Rain and dust must be kept out where one arm tube leaves the body of a cargo drone. The same place lets out the lead of a satellite receiver.

Requirements, measured from the tube's axis:
- The tube is 50 mm in diameter and passes straight through.
- The opening is the end face of a tube clamp, 80 mm wide and 100 mm high, centred on the tube. Body plates lie directly above and below it.
- The clamp's end face is flat but has windows. Its solid parts include a ring round the tube out to 29.5 mm radius and a 12 mm pillar at each side.
- The plates reach 7 mm beyond this face in the middle and 3.8 mm at its sides, and the part should stay within them.
- One 4 mm round cable leaves 20 mm to the side and 37 mm above the axis.
- The part goes onto the tube before the tube's end fitting.
- No load beyond rotor wash; outdoors, IP54.
- 50 needed yearly.

Nothing here carries load, but the part must follow a tube, a cable and a flat face. A soft sheet does that without a mould. I choose EPDM for its resistance to weather and ozone, cut from 2 mm sheet. This leaves 5 mm of the plates' overhang as shelter in the middle, and 1.8 mm at the sides.

The outline is the full 80 x 100 mm, so it meets both plates and covers the clamp's windows. It is bonded to the tube and lies against the ring and the side pillars. That contact alone does not reach IP54: the sheet has no excess height to squeeze it between the plates, nothing presses it onto the clamp, and the cable hole has no squeeze either, so rain driven by the rotors can creep past. So once the plates and the cable are in place, all four edges and the cable are sealed with a bead of sealant that adheres to EPDM. Along the plates the bead is 3 mm wide, smoothed down to 1.5 mm at the sides, so it stays within their overhang. It has to be cut and laid afresh whenever the top plate comes off.

The tube hole is 50.15 mm, just free enough to slide along the tube during assembly; the adhesive closes the rest. The cable hole is 4 mm, the cable's own size, so the rubber lies against it. It keeps 15 mm of sheet to the tube hole and 11 mm to the top edge, enough that it won't tear when the cable is threaded. There is no slit, because the part goes on before the end fitting.

CAD program (build123d, mm):

```python
"""Mast cover."""

from build123d import *

BOND = 0.15  # play of a socket on a drawn tube
GAP = 100  # between the plates
CLAMP_W = 80
COVER_T, MAST_LEAD_AT = 2, (20, 37)  # rubber covers shut the body at the arms
TUBE_D = 50
SIGNAL_D = 4


def cover(*leads):
    with BuildPart() as p:
        with BuildSketch():
            Rectangle(CLAMP_W, GAP)
            Circle((TUBE_D + BOND) / 2, mode=Mode.SUBTRACT)
            for at in leads:
                with Locations(at):
                    Circle(SIGNAL_D / 2, mode=Mode.SUBTRACT)
        extrude(amount=COVER_T)
    return p.part


result = cover(MAST_LEAD_AT)  # the bead of sealant round its edges and the cable is laid at assembly and not drawn
```
